An infrared sensor under a mobile robot watches for stairs, and this piece holds it to the underside of the chassis plate. The datum is the point on that underside midway between two M3 threaded holes, 24 mm apart across the viewing direction. The sensor is 28 × 13 × 13.5 mm, weighs 4 g and has two M3 ear holes 37 mm apart. The middle of its mounting face belongs 12.7 mm forward and 23.9 mm below the datum, and it must look 20 degrees below level, through a window in the belly pan. At two of the four places a nut, 8.7 mm across and 2 mm high, projects from the plate right at the datum. The same piece should serve all four corners, 1,200 a year, in splashes from wet floors.

With a load of 4 g, only the angle matters. A single bend in 2 mm mild steel sets it: the leg turns 110 degrees from the foot, so its outer face looks 20 degrees down. The blank is laser-cut, bent on the brake and powder-coated against splashes.

The foot has two 3.4 mm holes for the plate's M3 threads. Between them an 11 mm hole clears the projecting nut by about 1.1 mm all round, and since the sheet is as thick as the nut is high, the nut ends flush with it. Every bracket gets that hole, so there is one part for all corners.

The leg is tapped M3 at 37 mm pitch, which gives four turns of thread in 2 mm, enough for so light a sensor and with no nuts to hold behind it. A width of 46 mm leaves 3 mm of metal outside each tapped hole.

The model, in build123d:

```python
"""Cliff bracket. Hangs under the chassis plate; its leg leans, and the sensor on it looks along y and down."""

from build123d import *

SHEET = 2
CLEAR = {3: 3.4, 4: 4.5, 5: 5.5, 6: 6.6, 8: 8.4}
CLIFF_SCREWS = 37
CLIFF_DIP = 20
CLIFF_W, CLIFF_HEEL, CLIFF_KNEE, CLIFF_LEG, CLIFF_DROP = 46, 10, 20, 32, 24
CLIFF_FOOT_SCREWS, CLIFF_FOOT_HOLE = 24, 11  # at two of the four places the hole clears a nut on the plate
CLIFF_BEND = Vector(CLIFF_KNEE, -SHEET / 2)
CLIFF_FOLD = ([(-CLIFF_HEEL, -SHEET / 2), CLIFF_BEND, CLIFF_BEND + Vector(0, -CLIFF_LEG).rotate(Axis.Z, -CLIFF_DIP)], SHEET, [SHEET])
CLIFF_SEAT = Pos(0, CLIFF_BEND.X, CLIFF_BEND.Y) * Rot(-90 - CLIFF_DIP, 0, 0) * Pos(0, CLIFF_DROP, SHEET / 2)


def folded(path, t, radii):
    """Section of a sheet that is bent at each corner of its middle line."""
    points = [Vector(p) for p in path]
    normals = [(b - a).normalized().rotate(Axis.Z, 90) for a, b in zip(points, points[1:])]
    shifts = [n * t / 2 for n in (normals[0], *((m + n) / (1 + m.dot(n)) for m, n in zip(normals, normals[1:])), normals[-1])]
    with BuildSketch() as section:
        Polygon(*[p - s for p, s in zip(points, shifts)], *[p + s for p, s in zip(points, shifts)][::-1], align=None)
        for k, r in enumerate(radii, 1):
            inward = shifts[k] * normals[k - 1].cross(normals[k]).Z
            fillet(section.vertices().sort_by_distance(points[k] + inward)[0], r)
            fillet(section.vertices().sort_by_distance(points[k] - inward)[0], r + t)
    return section.sketch


with BuildPart() as part:
    with BuildSketch(Plane.YZ):
        add(folded(*CLIFF_FOLD))
    extrude(amount=CLIFF_W / 2, both=True)
    Hole(CLIFF_FOOT_HOLE / 2, SHEET)
    with GridLocations(CLIFF_FOOT_SCREWS, 0, 2, 1):
        Hole(CLEAR[3] / 2, SHEET)
    with Locations(CLIFF_SEAT), GridLocations(CLIFF_SCREWS, 0, 2, 1):
        Hole(3 / 2, 2 * SHEET)

result = part.part
```
